Oily dust settles on a measuring machine's column, and the carriage's rollers would press it into the tracks. We want a wiper at the carriage's upper end and another at its lower end, 40 a year in all.

The column is 182 mm square over its tracks. Each side has two tracks, 25 mm wide, centred 67.5 mm either side of the middle. At each end of the carriage four bars, 113 mm long, surround the column; their flat outer faces begin 7 mm from the tracks and are 31 mm wide. Counterbores for their screws begin 23.5 mm from the tracks, and posts 18 mm across begin at 20 mm. At the lower end four more such posts stand off the column's corners, centred 112 mm from its middle one way and 115 mm the other.

At the upper end a belt clamp 60 mm wide occupies the middle of the front bar, so nothing may lie there. The carriage moves at 0.35 m/s. The wiper must not scratch or load the tracks noticeably, and it is replaced when dirty.

Felt wipes and holds a little oil, and it can't scratch a ground track. It is laser-cut from 3 mm sheet, so a frame of any outline needs no tool.

The frame is 220 mm square outside and 196 mm inside. It bears on the bars in a band 12 mm wide and ends 19 mm from the tracks, 1 mm short of the posts, so every screw stays free. Its corners are rounded to 12 mm, which clears the posts at the lower end's corners by 1 mm. It is glued to three bars. That alone leaves two loose ends on the open side, each about 120 mm of limp felt, which sag at the lower end and don't hold their tongues to the tracks. Each end must be glued to the fourth bar too, over the 24.5 mm that lies on it.

From the frame eight tongues, each 25 mm wide and 7.5 mm long, reach over the 7 mm to the tracks, so that each track presses its tongue back by 0.5 mm. Tongues of 7 mm would end exactly on the tracks with nothing to press them there: a frame glued a few tenths of a millimetre off centre, or a little wear, would open a gap and let dust through. Only the tracks are touched, and they lightly, so drag stays low.

One side is open by 64 mm, which clears the 60 mm clamp by 2 mm a side at the upper end. The opening also lets a new wiper be spread and slipped round the column while the carriage stays on it.

CAD program (CadQuery, mm):

```python
"""Column wiper."""

import cadquery as cq

BAR_CLEAR = 7
WIPER_T, WIPER_W = 3, 19
WIPER_SQUEEZE = 0.5  # the tongues are so much longer than their way to the tracks
COLUMN = 91
COLUMN_STRIP_W = 25
COLUMN_STRIP_AT = 67.5
ANCHOR_W = 60
half = COLUMN
strips = COLUMN_STRIP_AT
width = COLUMN_STRIP_W
gap = ANCHOR_W + 4

tongue = BAR_CLEAR + WIPER_SQUEEZE
tongue_at = half + (BAR_CLEAR - WIPER_SQUEEZE) / 2

side_tongues = (
    cq.Workplane("XY")
    .rarray(2 * tongue_at, 2 * strips, 2, 2)
    .rect(tongue, width)
    .extrude(WIPER_T)
)
end_tongues = (
    cq.Workplane("XY")
    .rarray(2 * strips, 2 * tongue_at, 2, 2)
    .rect(width, tongue)
    .extrude(WIPER_T)
)

felt = (
    cq.Workplane("XY")
    .rect(2 * (half + WIPER_W), 2 * (half + WIPER_W))
    .extrude(WIPER_T)
    .edges("|Z")
    .fillet(WIPER_W - BAR_CLEAR)
    .cut(
        cq.Workplane("XY")
        .rect(2 * (half + BAR_CLEAR), 2 * (half + BAR_CLEAR))
        .extrude(WIPER_T)
    )
    .union(side_tongues)
    .union(end_tongues)
    .cut(cq.Workplane("XY").center(0, half).rect(gap, 4 * WIPER_W).extrude(WIPER_T))
)

result = felt
```
